Wanted: a stiffener for the rear rim of a thin plastic drone hull, inside it, which also gives the screws there something solid. We need 100 a year.

Datum: x from the hull's centre plane, y aft from the middle of the rotors, z up from the ground.

- The hull is 1.2 mm thick, curved both ways, and ends at z 493. Its inner face is about 68 mm from the centre plane at the cover screws, and its outer face is at y 182 at the tail.
- Four M3 button screws along x, at y 64 and 98, z 486, hold a cover. The cover's threaded faces stand at x ±64. The heads pass 6.5 mm holes in the hull and must seat behind its skin.
- A mast bolts to the tail with two M3 screws at x ±11, z 482. A cable enters between them through a 5 mm hole.
- The mast's 40 g sit 40 mm behind the tail: about 5 N in a hard landing.

A strip that follows a double-curved hull is slow to machine, and a mould for 100 a year would not pay. I sinter it in PA12, which takes the hull's shape directly, less 0.1 mm for the bond.

It is a U, 2 mm thick and 12 mm high, that runs from y 56 along both sides and round the tail. Its top stays 3 mm below the hull's edge.

At each cover screw the strip thickens inward to a flat at x ±64, where the cover bears. The screw clamps 2 mm of nylon there, and its head sinks into a 6.5 mm recess, so the hull itself is not squeezed.

At the tail, two 8 mm bosses hold heat-set M3 inserts in 4 mm holes. Nylon threads would wear each time the mast comes off. A 5 mm hole between them lets the cable through.

The part in FreeCAD (millimetres):

```python
"""Rim frame."""

import math

import FreeCAD as App
import Part
from FreeCAD import Vector

THREAD = {2.5: (0.45, 2.05, 2.9), 3: (0.5, 2.5, 3.4), 4: (0.7, 3.3, 4.5), 5: (0.8, 4.2, 5.5)}
M3_CLEAR = THREAD[3][2]
INSERT_L = 6  # heat-set inserts, in holes of d + 1
GLUE = 0.1  # bond gap between the frame and the hull's inner face
WALL = 1.2
BELLY = 338
HULL_ROWS = [(BELLY, 52, -165, 112), (342, 59, -175, 126), (353, 66, -183, 149), (378, 75, -190, 178), (400, 79.5, -192, 186), (406, 80, -191.5, 185.8), (422, 79.2, -189, 185.2),
             (442, 77.8, -182, 184.5), (464, 75, -165, 183.5), (482, 71, -140, 182), (495, 66, -110, 178), (503, 60, -86, 171)]
HULL_FULLNESS = 4  # exponent of the superellipse
RIM_FRAME, RIM_FRONT = (478, 490, 2), 56  # glued under the rear rim, it seats the cover screws and the mast: from, to, thickness
COVER_SCREW_X, COVER_SCREW_Y, COVER_SCREW_Z, COVER_PAD, COVER_SINK = 66, (64, 98), 486, 2, 6.5
TAIL_FACE, MAST_BOSS = 182, (8, 2)  # the skin at the mast; a boss's diameter, and how far behind that its insert starts
MAST_SCREW = (11, 482)
MAST_WAY = 5

# Each place is a point and the direction that points out of the part
AFT = Vector(0, 1, 0)
COVER_SCREWS = [(Vector(side * COVER_SCREW_X, y, COVER_SCREW_Z), Vector(side, 0, 0)) for side in (1, -1) for y in COVER_SCREW_Y]
MAST_SCREWS = [(Vector(side * MAST_SCREW[0], TAIL_FACE, MAST_SCREW[1]), AFT) for side in (1, -1)]
MAST_FOOT_AT = (Vector(0, TAIL_FACE, MAST_SCREW[1]), AFT)


def rod(place, d, length):
    """A cylinder that starts at a place and runs along its direction."""
    point, direction = place
    return Part.makeCylinder(d / 2, length, point, direction)


def bore(place, d, depth):
    """A hole that goes in from a place, against its direction."""
    point, direction = place
    return Part.makeCylinder(d / 2, depth, point, direction * -1)


def block(x, y, z):
    """A box between two values on each axis."""
    return Part.makeBox(x[1] - x[0], y[1] - y[0], z[1] - z[0], Vector(x[0], y[0], z[0]))


def evenly(rows, count):
    """Rows at even steps, on curves that pass through the given ones and never overshoot them."""
    steps = [math.hypot(b[0] - a[0], max(abs(v - u) for u, v in zip(a[1:3], b[1:3]))) for a, b in zip(rows, rows[1:])]
    rates = [[(v - u) / h for u, v in zip(a, b)] for a, b, h in zip(rows, rows[1:], steps)]
    slopes = [rates[0], *([2 * p * q / (p + q) if p * q > 0 else 0 for p, q in zip(a, b)] for a, b in zip(rates, rates[1:])), rates[-1]]
    out = []
    for i in range(count):
        s, k = i * sum(steps) / (count - 1), 0
        while k < len(steps) - 1 and s > steps[k]:
            s, k = s - steps[k], k + 1
        t, h = s / steps[k], steps[k]
        out.append([(1 + 2 * t) * (1 - t) ** 2 * a + t * (1 - t) ** 2 * h * p + t * t * (3 - 2 * t) * b + t * t * (t - 1) * h * q
                    for a, b, p, q in zip(rows[k], rows[k + 1], slopes[k], slopes[k + 1])])
    return out


def spline(points, start, end):
    """A cubic spline through points at the parameters 0, 1, 2..., with the given end derivatives."""
    last = len(points) - 1
    poles = [points[0], points[0] + start * (1 / 3), *points[1:-1], points[-1] - end * (1 / 3), points[-1]]
    # Each sweep brings the inner poles closer to a curve that meets every point
    for _ in range(40):
        for i in range(2, last + 1):
            a, b = 3 if i == 2 else 2, 3 if i == last else 2
            poles[i] = (points[i - 1] * 12 - poles[i - 1] * a - poles[i + 1] * b) * (1 / (12 - a - b))
    curve = Part.BSplineCurve()
    curve.buildFromPolesMultsKnots(poles, [4] + [1] * (last - 1) + [4], [float(k) for k in range(last + 1)], False, 3)
    return curve.toShape()


def hull_plan(z, half, nose, tail):
    """The fuselage's outline at one height: a superellipse in a left and a right half."""
    turns = [math.pi * k / 14 for k in range(15)]
    reach = [(abs(math.sin(t)) ** HULL_FULLNESS + abs(math.cos(t)) ** HULL_FULLNESS) ** (-1 / HULL_FULLNESS) for t in turns]
    points = [(half * r * math.sin(t), (nose + tail) / 2 - (tail - nose) / 2 * r * math.cos(t)) for t, r in zip(turns, reach)]
    lead = half * turns[1]
    return Part.Wire([spline([Vector(side * x, y, z) for x, y in points], Vector(side * lead, 0, 0), Vector(-side * lead, 0, 0))
                      for side in (1, -1)])


def hull_body(wall):
    """The room inside the fuselage, a wall in from its sides."""
    rows = evenly(HULL_ROWS, 25)
    inner = []
    for k, row in enumerate(rows):
        a, b = rows[max(k - 1, 0)], rows[min(k + 1, len(rows) - 1)]
        slant = [math.hypot(1, (b[i] - a[i]) / (b[0] - a[0])) for i in (1, 2, 3)]
        inner.append((row[0], row[1] - wall * slant[0], row[2] + wall * slant[1], row[3] - wall * slant[2]))
    return Part.makeLoft([hull_plan(*row) for row in inner], True, False, False, 8)


(low, high, thick), seat = RIM_FRAME, COVER_SCREW_X - COVER_PAD
boss, behind = MAST_BOSS

frame = block((-99, 99), (RIM_FRONT, 220), (low, high))
frame = frame.cut(hull_body(WALL + GLUE + thick))
frame = frame.fuse([block(sorted((side * seat, side * 99)), (y - 6, y + 6), (low, high)) for side in (1, -1) for y in COVER_SCREW_Y]).removeSplitter()
frame = frame.fuse([bore(screw, boss, behind + INSERT_L + 1) for screw in MAST_SCREWS]).removeSplitter()
frame = frame.common(hull_body(WALL + GLUE))
frame = frame.cut(block((-seat, seat), (RIM_FRONT, COVER_SCREW_Y[1] + 6), (low, high))).removeSplitter()
frame = frame.cut([*(bore(screw, M3_CLEAR, COVER_PAD) for screw in COVER_SCREWS), *(rod(screw, COVER_SINK, 8) for screw in COVER_SCREWS)])
frame = frame.cut([bore(MAST_FOOT_AT, MAST_WAY, 8), *(bore(screw, 4, behind + INSERT_L + 1) for screw in MAST_SCREWS)])

result = frame.removeSplitter()
Part.show(result)
```
